- Soft band that carries a leg exoskeleton's push on the front of the shin.
- Datum: the cuff's pivot axis, which runs across the leg.
- It hangs on two sleeve nuts with 5 mm barrels, inside a stiff bow whose inner faces are 112 mm apart. A 1 mm washer and a 1.5 mm leather layer lie between band and bow on each side.
- Screw heads inside the bow stand 73 mm ahead of the pivot. The band must tilt without touching them.
- The shin is about 100 mm wide here. Straps close the cuff behind the calf.
- Load: about 100 N each stride, up to 400 N in a stumble.
- Worn over skin or thin trousers.
- Four a year.

Pressure on the shin bone decides the height. At 74 mm high and 101 mm wide inside, 100 N gives a mean of about 13 kPa and 400 N about 54 kPa. The bone's edge takes more: each side of the band pulls with half the load, and over an edge of 25 mm radius that gives 50 / (74 × 25) = 0.027 MPa, or 27 kPa, and 108 kPa in a stumble. So a tall band is worth having.

The limit is the tilt. The band's front stands 56.5 mm ahead of the pivot, and its upper and lower edges swing on a radius of √(56.5² + 37²) = 68 mm. That passes inside the screw heads at 73 mm at any angle.

The band is a plain rectangle of 3 mm padded cloth, 214 mm long, cut flat and bent into a U by its neighbours. Each end runs 19 mm behind the pivot, so the leather can be sewn over it. A 5.2 mm hole at the pivot passes the nut's barrel.

The model, in CadQuery:

```python
"""Cuff band. Padded cloth that hugs the shin, clear of the bow.
x points forward, y to the wearer's left, z up. The origin is the middle of the right side's rear end; the pivot axis runs along y at x = 19, z = 0."""

import cadquery as cq

END_PLAY = 0.1
WEB_T = 1.5
BOW_HALF = 56
CUFF_T, CUFF_H, CUFF_FLAT, CUFF_X = 3, 74, 16, (-19, 55)  # the soft band; its ends and its front, from the pivot
CUFF_NUT_BARREL = (5, 9.5)
CUFF_WASHER_T = 1

CUFF_HALF = BOW_HALF - CUFF_WASHER_T - END_PLAY - WEB_T - CUFF_T / 2
CUFF_R = CUFF_HALF - CUFF_FLAT / 2


def cuff_block(offset):
    """The block within the band's middle surface, grown by offset, with its front corners rounded."""
    return (
        cq.Workplane("XY", origin=(0, CUFF_HALF, 0))
        .box(CUFF_X[1] - CUFF_X[0] + offset, 2 * (CUFF_HALF + offset), CUFF_H, centered=(False, True, True))
        .edges("|Z and >X")
        .fillet(CUFF_R + offset)
    )


pivot_holes = (
    cq.Workplane("XZ", origin=(-CUFF_X[0], 0, 0))
    .circle(CUFF_NUT_BARREL[0] / 2 + END_PLAY)
    .extrude(2 * BOW_HALF, both=True)
)

result = (
    cuff_block(CUFF_T / 2)
    .cut(cuff_block(-CUFF_T / 2))
    .edges("|Y and <X")
    .fillet(1)
    .cut(pivot_holes)
)
```
